The robot's forearm ends in a fork, and both its outer sides are open: one holds a small belt drive, the other plugs and wires. We need their covers. The origin is the wrist's bending axis, x runs back along the forearm, and heights count from the casting's rim.

- Rim: R31 round the origin, widening to 76 mm at x = 54, and ending at x = 156 with R28 corners. It is the same above and below the x axis; the other side is a mirror image.
- M3 threads: (28, ±29.4) and (131, ±32.8).
- Gasket: foam 1.5 mm thick, to be squeezed to 1 mm.
- The pulley at the origin turns up to 8.4 mm above the rim. The plugs lie between x = 110 and 130 and want whatever extra height there is.
- Keep everything within 20 mm of the rim.

It moves fast and may be knocked or splashed with oil. 3,000 a year, two to a robot.

One symmetrical moulding serves both sides. I make it in ABS with a 2.5 mm wall, and paint it.

Height is spent where it is useful. Over the pulley the cover is 11 mm high, so on its 1 mm gasket the inside clears the pulley by 1.1 mm. Farther back the top swells in a shallow crown of R380 to about 15 mm, near x = 90, and is still at least 12.8 mm high over the plugs. The curve also stiffens a long panel that would be slack if flat. The highest point is 16 mm above the rim.

The sides stand nearly upright for 9 mm, with 0.8 mm of draft, then lean in at about 45° to meet the crown.

The four screws sit on 3 mm floors in scallops that open outward, so a driver gets in from above. Pads 5.6 mm across and 1 mm high round the holes rest on the casting and set the gasket's squeeze.

The part in CadQuery (millimetres):

```python
"""Fork cover. z = 0 is its lower edge, 1 mm above the casting's rim; the pads reach down to the rim at z = -1."""

import math
import cadquery as cq

FOREARM = 250
SKIN = 2.5
GASKET_GAP = 1
SCREW_INSET = 5.2
SCALLOP_R = 3.4
SCALLOP_FLOOR = 3
SCALLOP_FLARE = 8
BLEND = 0.8
LIMITER_R = 2.8
FOREARM_HALF_HEIGHT = 38
TAPER_Y = -196
J5_R = 31
FORK_RIM_X = 60
FORK_COVER_X = 72
FORK_CROWN_X = 76.5
FORK_COVER_Y, FORK_COVER_R, FORK_CROWN_Y, FORK_SCREWS_Y = -94, 28, (-218, -155), (-119, -222)


def polar(r, angle):
    return r * math.cos(math.radians(angle)), r * math.sin(math.radians(angle))


def arcs(circles, inset=0):
    """Start, middle and end of each arc of an outline that runs anticlockwise round circles (u, v, r); hollow arcs have a negative r."""
    normals = [math.degrees(math.atan2(b[1] - a[1], b[0] - a[0]) - math.acos((a[2] - b[2]) / math.dist(a[:2], b[:2])))
               for a, b in zip(circles, circles[1:] + circles[:1])]
    found = []
    for (u, v, r), enter, leave in zip(circles, normals[-1:] + normals, normals):
        sweep = (leave - enter) % 360 if r > 0 else -((enter - leave) % 360)
        offsets = [polar(r - inset, enter + sweep * k / 2) for k in range(3)]
        found.append([(u + du, v + dv) for du, dv in offsets])
    return found


def outline(circles, inset=0, plane="XY", height=0):
    (start, middle, end), *bends = arcs(circles, inset)
    profile = cq.Workplane(plane, origin=(0, 0, height)).moveTo(*start).threePointArc(middle, end)
    for start, middle, end in bends:
        profile = profile.lineTo(*start).threePointArc(middle, end)
    return profile.close()


def corners(*points):
    """The circles that round the corners (u, v, r) of an anticlockwise polygon."""
    circles = []
    for before, (u, v, r), after in zip(points[-1:] + points, points, points[1:] + points[:1]):
        corner = cq.Vector(u, v)
        a, b = (cq.Vector(*before[:2]) - corner).normalized(), (cq.Vector(*after[:2]) - corner).normalized()
        centre = corner + (a + b) * (r / abs(a.cross(b).z))
        circles.append((centre.x, centre.y, math.copysign(r, b.cross(a).z)))
    return circles


def oblong(u0, u1, v0, v1, r):
    return corners((u0, v0, r), (u1, v0, r), (u1, v1, r), (u0, v1, r))


def slab(circles, levels):
    """A loft of one outline through levels (height, inset)."""
    return cq.Solid.makeLoft([outline(circles, inset, height=height).val() for height, inset in levels], True)


FORK_CHEEK = [(-FOREARM, 0, J5_R), (TAPER_Y, 36 - FOREARM_HALF_HEIGHT, 36), *oblong(TAPER_Y, FORK_COVER_Y, -FOREARM_HALF_HEIGHT, FOREARM_HALF_HEIGHT, FORK_COVER_R)[1:3],
              (TAPER_Y, FOREARM_HALF_HEIGHT - 36, 36)]
FORK_SCREWS = [(y, s * (min(FOREARM_HALF_HEIGHT, J5_R + (FOREARM_HALF_HEIGHT - J5_R) * (y + FOREARM) / (TAPER_Y + FOREARM)) - SCREW_INSET), s * 90)
               for y in FORK_SCREWS_Y for s in (1, -1)]


def from_j5(places):
    return [(y + FOREARM, *rest) for y, *rest in places]


def scallops(screws, grow, floor):
    cutter = slab([(0, 0, SCALLOP_R + grow), (20, 0, SCALLOP_R + grow + SCALLOP_FLARE)], [(floor, 0), (floor + 50, -1.8)])
    return cq.Compound.makeCompound([cutter.moved(cq.Location(cq.Vector(x, y, 0), cq.Vector(0, 0, 1), way)) for x, y, way in screws])


def fork_cover_body(inset):
    """With no inset the outside, or with the wall as inset the room inside."""
    low, high, wall = FORK_COVER_X - FORK_RIM_X - GASKET_GAP, FORK_CROWN_X - FORK_RIM_X - GASKET_GAP, 9
    start, peak = FORK_CROWN_Y
    crown = corners((-300, -9, 3), (-80, -9, 3), (-80, low - 3, 3), (peak, high + 1.6, 380), (start, low, 40), (-300, low, 3))
    cheek = slab(from_j5(FORK_CHEEK), [(-bool(inset), inset), (wall - 0.4 * inset, inset + 0.8), (wall + 10 - 0.4 * inset, inset + 12)])
    return cq.Workplane(obj=cheek).intersect(outline(from_j5(crown), inset, "XZ").extrude(50, both=True))


def shell_outside(screws):
    pads = cq.Workplane("XY").pushPoints([screw[:2] for screw in screws]).circle(LIMITER_R).extrude(-GASKET_GAP)
    return fork_cover_body(0).cut(scallops(screws, 0, SCALLOP_FLOOR)).union(pads)


def shell_inside(screws):
    """What the mould's core forms: the room and the screw holes."""
    room = fork_cover_body(SKIN)
    bosses = scallops(screws, SKIN - 0.7, -2)
    # the blend follows the edges where the bosses meet the room
    own_edges = cq.Compound.makeCompound(room.edges().vals() + bosses.Edges())
    inside = (
        room.cut(bosses)
        .edges()
        .filter(lambda e: cq.Vertex.makeVertex(*e.positionAt(0.5).toTuple()).distance(own_edges) > 1e-3)
        .fillet(BLEND)
    )
    hole = (
        cq.Workplane("XZ")
        .polyline([(0, -1), (1.8, -1), (1.7, SCALLOP_FLOOR), (0, SCALLOP_FLOOR)])
        .close()
        .revolve(360, (0, 0), (0, 1))
    )
    for x, y, _ in screws:
        inside = inside.union(hole.translate((x, y, 0)))
    return inside


screws = from_j5(FORK_SCREWS)
cover = shell_outside(screws).cut(shell_inside(screws))

result = cover
```
